- 200 a year: the outer skin of a carrying case's hinge wall. It keeps showers and scuffs off the plywood behind.
- Datum, in mm: the middle of the rim's face, x along the wall, y downward.
- The plywood is 6 thick and spans x = ±294.7, y = 2.5 to 116.7.
- The rim's slot is 6.6 wide and takes plywood, skin and glue together. It covers the skin down to y = 12.
- Trims and corner caps cover the skin below y = 102 and beyond x = ±280.
- 3 mm rivets, in 3.8 holes in the plywood that let them shift: hinges (±185, 8), (±207, 8), (±196, 25); rim corners (±272, 8); corner caps (±280, 102); trim (±88, 106.5).
- 4 mm rivets, in 4.2 holes: feet (±240, 91.5).
- When the 100 N case stands, 62% of its weight rests on these two feet, 20 across: 31 N each.

The plywood gives the wall its stiffness, so this skin only has to cover it. The rim's slot sets the thickness: 6.6 - 6 = 0.6 mm must hold both skin and glue. Aluminium sheet of 0.3 mm uses half of that. A 0.5 mm sheet would leave only 0.1 mm for glue.

The skin has the plywood's own outline, 589.4 x 114.2 mm, and is glued flat to it. Its cut edges end inside the rim and under the trims and caps, so they need no folding. It weighs 589.4 x 114.2 x 0.3 x 0.0027 = 55 g.

Laser cutting makes the outline and all fourteen holes from flat sheet without a punch tool. The holes repeat the plywood's sizes, twelve of 3.8 mm and two of 4.2 mm. Tighter holes here would stop the rivets from shifting as the plywood allows. Every hole is hidden by a fitting, the rim or a trim.

The feet press the skin straight onto the wood, so it does not bend under them.

The model, in FreeCAD:

```python
"""Base back facing. Here y runs upward from the rim's face, so all of the skin lies at negative y; z = 0 is its glued side."""

import FreeCAD as App
import Part
from FreeCAD import Vector

CASE_L = 592
BASE_DEPTH = 118
FACING_T = 0.3
SKIN = 1.3
BASE_WEB = 2.5
TRIM_FLUTE = 11.5
CAP_RIVET = 16
RIM_RIVET = 8
EAR_RIVET = 24
TRIM_RIVET_X = 88
HANDLE_HOLE = 4.2
PANEL_HOLE = 3.8  # lets the rivets follow the fittings' holes on the thickest plywood
HINGE_Y = 196
HINGE_PITCH = 22
HINGE_LOW_RIVET = 25
FOOT_X, FOOT_IN = 240, 26.5  # on the hinge wall, where the case is set down


def pair(x, y):
    return [(-x, y), (x, y)]


def ear_holes(wall):
    return pair(wall / 2 - EAR_RIVET, -RIM_RIVET)


def cap_holes(wall, depth):
    return pair(wall / 2 - CAP_RIVET, CAP_RIVET - depth)


def trim_holes(depth):
    return pair(TRIM_RIVET_X, TRIM_FLUTE - depth)


def foot_holes(depth):
    return pair(FOOT_X, FOOT_IN - depth)


def fitting_holes(middle, pitch, drop):
    return pair(middle - pitch / 2, -drop) + pair(middle + pitch / 2, -drop)


HINGE_HOLES = fitting_holes(HINGE_Y, HINGE_PITCH, RIM_RIVET)
HINGE_LOW_HOLES = pair(HINGE_Y, -HINGE_LOW_RIVET)


def wall_panel(length, depth, web, thickness, holes, large_holes=()):
    panel = Part.makeBox(length, depth - SKIN - web, thickness, Vector(-length / 2, SKIN - depth, 0))
    drills = [Part.makeCylinder(PANEL_HOLE / 2, thickness + 2, Vector(x, y, -1)) for x, y in holes]
    drills += [Part.makeCylinder(HANDLE_HOLE / 2, thickness + 2, Vector(x, y, -1)) for x, y in large_holes]
    return panel.cut(drills)


def long_panel(depth, web, thickness, holes, large_holes=()):
    frame_holes = ear_holes(CASE_L) + cap_holes(CASE_L, depth) + trim_holes(depth)
    return wall_panel(CASE_L - 2 * SKIN, depth, web, thickness, holes + frame_holes, large_holes)


thickness = FACING_T

result = long_panel(BASE_DEPTH, BASE_WEB, thickness, HINGE_HOLES + HINGE_LOW_HOLES, foot_holes(BASE_DEPTH))
Part.show(result)
```
